- Soft part of the seal on a glass door's closing edge. It carries a magnet strip that finds the one on the frame, and it seals there over the full height.
- Datums: the glass edge and the pane's mid-plane.
- It is fused to a rigid PVC grip, whose face is 1 mm beyond the edge and 8.6 mm wide. A rigid shield runs 6.5 mm further on the outer side, its inner face 3.3 mm from the mid-plane.
- Strip 6 x 3 mm, centred 5.65 mm beyond the edge. The frame's nose meets it 5.3 mm to the shower side of the mid-plane.
- A fixed web stands 12 mm beyond the edge and must not be touched.
- The rails are 1,764 mm apart. The pane may sit 2 mm high or low, or 2 mm to either side, and the PVC grows 4 mm more than the frame by 60 °C. The grip is 1,725 mm long and stands on the bottom seal, 19 mm above the lower rail, so it grows upward.
- Must survive slamming. 20,000 a year.

The strip has to move toward its partner, so its holder is soft TPU, co-extruded with the PVC grip so that the two melts fuse. The strip sits in a hollow of 6.3 x 3.3 mm. The 0.7 mm walls keep the two magnets close.

Only two thin walls hold this box: a neck 0.8 mm long and 0.7 mm thick, and a bowed wall that returns along the shield. Together they let the box float and follow the frame's strip where the pane isn't quite in line. In a slam the box is pushed back across a 3.2 mm space, and the rigid shield stops it.

The tip reaches 9.5 mm beyond the glass, 2.5 mm short of the fixed web. With the pane set 2 mm toward the web, 0.5 mm is left. The length is 1,754.5 mm, set 2.5 mm above the lower rail and 7 mm below the upper. That covers the pane's 2 mm either way and the growth upward.

The model, in FreeCAD:

```python
"""Magnet nose. The magnet hangs on a neck and a bowed wall, so that it can follow the frame's."""

import math

import FreeCAD as App
import Part
from FreeCAD import Vector

HEIGHT = 1850
RAIL_H = 43
GLASS_T = 6
ADJUST = 2  # each clamp slides so far every way on the pane before it is tightened, which squares and centres the leaf
SEAL_T = 1
GRIP_GAP = 0.3
GRIP_W = GLASS_T + 2 * (GRIP_GAP + SEAL_T)
SOFT_T = 0.7  # walls of the nose, its neck and the bowed wall
MAGNET_W, MAGNET_T, MAGNET_PLAY = 6, 3, 0.3  # the two noses meet as stop, catch and seal
HOLLOW_W, HOLLOW_T = MAGNET_W + MAGNET_PLAY, MAGNET_T + MAGNET_PLAY
NOSE_W, NOSE_H = HOLLOW_W + 2 * SOFT_T, HOLLOW_T + 2 * SOFT_T
NOSE_NECK = 0.8
NOSE_PROUD = 1
LEAF_MAGNET = (-SEAL_T - NOSE_NECK - NOSE_W / 2, GRIP_W / 2 + NOSE_PROUD - NOSE_H / 2)
GROWTH = 5  # room over the upright lengths of PVC, which grow up to 4 more than the frame at 60 C
FIN_UNDER, FIN_OVER = ADJUST + 0.5, ADJUST + GROWTH  # the nose ends clear of the rails; the fitter crops the end that comes on top
SIDE_FIN_L = HEIGHT - 2 * RAIL_H - FIN_UNDER - FIN_OVER


def nose():
    """The hollow that carries a magnet strip."""
    outer = Part.makeBox(NOSE_W, NOSE_H, SIDE_FIN_L, Vector(-NOSE_W / 2, -NOSE_H / 2, -SIDE_FIN_L / 2))
    upright = [e for e in outer.Edges if e.BoundBox.ZLength > SIDE_FIN_L / 2]
    hollow = Part.makeBox(HOLLOW_W, HOLLOW_T, SIDE_FIN_L, Vector(-HOLLOW_W / 2, -HOLLOW_T / 2, -SIDE_FIN_L / 2))
    return outer.makeFillet(SOFT_T, upright).cut(hollow)


tip, back, shield = LEAF_MAGNET[0] - NOSE_W / 2, LEAF_MAGNET[1] - NOSE_H / 2, SEAL_T - GRIP_W / 2
bow = back - shield


def point(x, y):
    return Vector(x, y, -SIDE_FIN_L / 2)


def bow_middle(radius):
    return point(tip + bow - radius * math.sqrt(0.5), back - radius * math.sqrt(0.5))


p1 = point(tip, back + SOFT_T)
p2 = point(tip, back)
p3 = point(tip + bow, shield)
p4 = point(-SEAL_T, shield)
p5 = point(-SEAL_T, shield + SOFT_T)
p6 = point(tip + bow, shield + SOFT_T)
p7 = point(tip + SOFT_T, back)
p8 = point(tip + SOFT_T, back + SOFT_T)

outline = [
    Part.LineSegment(p1, p2),
    Part.Arc(p2, bow_middle(bow), p3),
    Part.LineSegment(p3, p4),
    Part.LineSegment(p4, p5),
    Part.LineSegment(p5, p6),
    Part.Arc(p6, bow_middle(bow - SOFT_T), p7),
    Part.LineSegment(p7, p8),
    Part.LineSegment(p8, p1),
]
wall = Part.Face(Part.Wire([g.toShape() for g in outline])).extrude(Vector(0, 0, SIDE_FIN_L))
neck = Part.makeBox(NOSE_NECK, SOFT_T, SIDE_FIN_L, point(-SEAL_T - NOSE_NECK, GRIP_W / 2 - SOFT_T))

result = wall.fuse(nose().translated(Vector(*LEAF_MAGNET, 0))).fuse(neck).removeSplitter()
Part.show(result)
```
